A toy robot's stub arm is swung by hand and keeps its pose. It is made as two hollow halves; this one receives the other's pegs. The same piece serves both arms: 120,000 a year.

Datum: shoulder point on the pivot axis, x outward along it, z upward and square to it, seam at y 0; mm. On the robot the axis rises outward by 15.5°, so z leans inward by as much.
- Other half: pegs 1.92 across, 2.7 long, at (x, z) = (5.7, −5) and (9, −23), cemented.
- Body: a bush of 13.5 bore whose inner face is at x −3.4. The bush is in halves and closes round the arm last.
- A bought rubber ring, 11 inside and 1.5 thick, gives the friction.
- The body's side lies within a 62 radius centred at x −62. The arm swings 108° each way past it.
- A foot's top lies 35 below the shoulder, measured plumb.
- A child pulls outward at (9, −28) with 50 N, shared by both halves.

The pull decides the pivot. At the ring's groove the whole pivot is 11 across with a 5.4 bore, so its section modulus is 123 mm³ and the stress 50 × 28 / 123 = 11 MPa. ABS bears that, and it cements well.

The half is injection moulded and parted at the seam, so pivot, groove and flange draw as half-rounds without sliding cores. The pivot is 13.2 across. Its 16.4 flange sits behind the bush and cannot pull through. The groove leaves the ring 1.25 of room, which squeezes it by a sixth; its corners are rounded by 0.7.

The shell is 1.6 thick. Two ribs behind the pivot tie the inner skin to the outer, so that the pull does not fold the skin. The inner side is hollowed to a 62 radius that starts 0.35 clear of the body, so that the arm can swing past it. Two posts, 4 across, take the pegs.

CAD program (CadQuery, mm):

```python
"""Arm socket half."""

import math
import cadquery as cq

SKIN = 1.6  # the arm's shell
RIB = 1.3
DRAFT = 0.6
ARM, ARM_AT, ARM_TILT, ARM_SCOOP, ARM_GAP = (9.8, 15, 22.6, 22.6, 2.2, 2.2), (4.5, -12), 20.5, 62, 0.35
ARM_RIBS = (2.5, -5)  # behind the pivot they tie the inner skin to the outer
ARM_PEGS = [(5.7, ARM_RIBS[1]), (9, -23)]
PIVOT = 13.2
PIVOT_BORE = 5.4
BUSH_LONG = 3.4
PIVOT_FLANGE = (16.4, 2.4)
O_RING, O_RING_GROOVE, GROOVE_CORNER = (11, 1.5), 2.1, 0.7  # the bush squeezes it by a sixth
PIN = 2
AHEAD = (0, -1, 0)


def lean(length, draft=DRAFT):
    return length * math.tan(math.radians(draft))


def pillar(at, way, length, d, draft=DRAFT):
    """A boss or a hole, d across at its start and widening by its draft."""
    return cq.Workplane(obj=cq.Solid.makeCone(d / 2, d / 2 + lean(length, draft), length, cq.Vector(*at), cq.Vector(*way)))


def web(z, length, wide, high):
    """A rib, wide (along x) by high at its start and growing in height by its draft."""
    low, top = high / 2, high / 2 + lean(length)
    return (
        cq.Workplane("YZ")
        .polyline([(0, z - low), (0, z + low), (-length, z + top), (-length, z - top)])
        .close()
        .extrude(wide / 2, both=True)
    )


def quarter(half, high, full, steps=10, last=88):
    """Points on a superellipse, from its widest line to just short of its pole."""
    turns = [math.radians(last * k / steps) for k in range(steps + 1)]
    reach = [(math.cos(t) ** full + math.sin(t) ** full) ** (-1 / full) for t in turns]
    return [(half * r * math.cos(t), high * r * math.sin(t)) for r, t in zip(reach, turns)]


def oval_line(size, grow):
    half, _, up, down, full_up, full_down = size
    return [(r, -z) for r, z in quarter(half + grow, down + grow, full_down)[:0:-1]] + quarter(half + grow, up + grow, full_up)


def loop(points, step):
    """A closed smooth line that starts on the plane of symmetry, along +x."""
    edge = cq.Edge.makeSpline(
        [*points, points[0]],
        tangents=[cq.Vector(step, 0, 0)] * 2,
        parameters=[float(k) for k in range(len(points) + 1)],
        scale=False,
    )
    return cq.Wire.assembleEdges([edge])


def stacked(line, ratio, count=20):
    """A loft through level ellipses, one at each (half width, z) of a line; ratio is their depth over their width."""
    turns = [2 * math.pi * k / count for k in range(count)]
    return cq.Solid.makeLoft([loop([cq.Vector(r * math.sin(t), ratio * r * math.cos(t), z) for t in turns], 2 * math.pi * r / count) for r, z in line])


def oval(size, grow=0):
    """The smooth body of the arm, made larger all round by grow."""
    return cq.Workplane(obj=stacked(oval_line(size, grow), (size[1] + grow) / (size[0] + grow)))


def arm_scoop(grow):
    """The hollow on the arm's inner side, which clears the torso at every angle."""
    return pillar((ARM_GAP - ARM_SCOOP, 1, 0), AHEAD, 20, 2 * (ARM_SCOOP + grow), 1)


def front():
    """The space ahead of the plane of symmetry."""
    return cq.Workplane("XZ").rect(200, 200).extrude(100)


def arm_body(grow=0):
    return (
        oval(ARM, grow)
        .rotate((0, 0, 0), (0, 1, 0), -ARM_TILT)
        .translate((ARM_AT[0], 0, ARM_AT[1]))
        .intersect(front())
        .cut(arm_scoop(-grow))
    )


def arm_pivot():
    groove, flange, (flange_d, flange_thick) = -BUSH_LONG / 2 - 0.1, -BUSH_LONG - 0.2, PIVOT_FLANGE
    return (
        cq.Workplane("XY")
        .polyline([
            (1, PIVOT_BORE / 2),
            (1, PIVOT / 2),
            (groove + O_RING_GROOVE / 2, PIVOT / 2),
            (groove + O_RING_GROOVE / 2, O_RING[0] / 2),
            (groove - O_RING_GROOVE / 2, O_RING[0] / 2),
            (groove - O_RING_GROOVE / 2, PIVOT / 2),
            (flange, PIVOT / 2),
            (flange - 0.2, flange_d / 2),
            (flange - flange_thick + 0.2, flange_d / 2),
            (flange - flange_thick, PIVOT_BORE / 2),
        ])
        .close()
        .revolve(360, (0, 0, 0), (1, 0, 0))
        .edges(cq.selectors.RadiusNthSelector(1))  # the bottom corners of the groove
        .fillet(GROOVE_CORNER)
        .intersect(front())
    )


# bosses and ribs end inside the shell's wall
mid_wall = arm_body(-SKIN / 2)

arm = arm_pivot().union(arm_body()).cut(arm_body(-SKIN))
for z in ARM_RIBS:
    arm = arm.union(mid_wall.intersect(web(z, 20, 40, RIB)))
for x, z in ARM_PEGS:
    arm = arm.union(mid_wall.intersect(pillar((x, 0, z), AHEAD, 20, 2 * PIN, 1)))
for x, z in ARM_PEGS:
    arm = arm.cut(pillar((x, 0, z), AHEAD, 8, PIN + 0.1, -1))

result = arm.mirror("XZ")
```
